Design the piece that presses on a sealant cartridge's piston at the end of a caulk gun's rod.

- Datum: the shoulder on the rod's front end, measured forward.
- Rod: 6 mm, with a 0.3 mm chamfer at the shoulder; then an M4 thread reaching 7 mm ahead.
- A self-locking nut, 7 mm across flats and 5 mm high, clamps this part to the shoulder. It needs room for a socket, and neither nut nor thread may dig into the piston.
- Cartridge tube: bore 43 mm at the least.
- Front stop: with no cartridge in, this part runs against an end wall with a 20 mm slot, open at the top, and must not pass through.
- Load: 380 N of thrust.
- Contact with wet sealant is likely.
- 500,000 a year.

The nut has to sit in front, so the middle must be set back from the pushing face. A dish pressed into 1.5 mm DC01 does that in one piece and is stiffer than a flat disc.

The dish is 5.5 mm deep. The 5 mm nut therefore ends 0.5 mm behind the rim, and the thread's end comes level with it. Inside, its walls slope from about 19 mm across at the floor to 26 mm at the mouth, which suits the press and leaves room for the socket.

The outside is 39 mm: 4 mm smaller than the tightest tube, and far too wide for the slot in the end wall.

Thrust enters through the rod's shoulder. With a 4.1 mm hole and the chamfer taken off, the contact is 9.7 mm², so 380 N gives 39 MPa, which soft steel carries. Zinc plating protects it.

CAD program (OpenSCAD, mm):

```openscad
// Push disc.

$fn = 96;

DISC_D = 39;
DISC_T = 1.5;
DISH_DEPTH = 5.5;  // the dish keeps the nut off the cartridge's piston
DISH_FLOOR_D = 21;
DISH_MOUTH_D = 28;
DISC_HOLE = 4.1;

// corners of the pressing's two skins: x, distance from the axis, bend radius
DISC_SKIN = [
    [0, DISH_FLOOR_D / 2, 3 * DISC_T],
    [DISH_DEPTH, DISH_MOUTH_D / 2, 2 * DISC_T]
];

bend = atan2(DISH_DEPTH, (DISH_MOUTH_D - DISH_FLOOR_D) / 2);
step = DISC_T * tan(bend / 2);  // keeps the sloping wall DISC_T thick
INNER_SKIN = [
    [DISC_T, DISH_FLOOR_D / 2 - step, 2 * DISC_T],
    [DISH_DEPTH + DISC_T, DISH_MOUTH_D / 2 - step, 3 * DISC_T]
];

// a bend radius of 0 leaves the corner sharp
profile = [
    [0, DISC_HOLE / 2, 0],
    DISC_SKIN[0],
    DISC_SKIN[1],
    [DISH_DEPTH, DISC_D / 2, 0],
    [DISH_DEPTH + DISC_T, DISC_D / 2, 0],
    INNER_SKIN[1],
    INNER_SKIN[0],
    [DISC_T, DISC_HOLE / 2, 0]
];

function flat(p) = [p.x, p.y];
function unit(v) = v / norm(v);

// arc of radius r that rounds corner p on the way from a to b
function fillet(a, p, b, r) =
    let (
        u = unit(a - p),
        v = unit(b - p),
        turn = acos(-(u * v)),
        side = sign(cross(-u, v)),
        centre = p + unit(u + v) * r / cos(turn / 2),
        start = atan2(-u.y, -u.x) - 90 * side,
        n = ceil($fn * turn / 360)
    )
    [for (i = [0 : n])
        let (angle = start + side * turn * i / n)
        centre + r * [cos(angle), sin(angle)]];

function rounded(corners) =
    let (n = len(corners))
    [for (i = [0 : n - 1])
        let (p = corners[i])
        each p.z == 0
            ? [flat(p)]
            : fillet(flat(corners[(i + n - 1) % n]), flat(p), flat(corners[(i + 1) % n]), p.z)];

module push_disc() {
    rotate([0, 90, 0])
        rotate_extrude()
            polygon([for (p = rounded(profile)) [p.y, p.x]]);
}

push_disc();
```
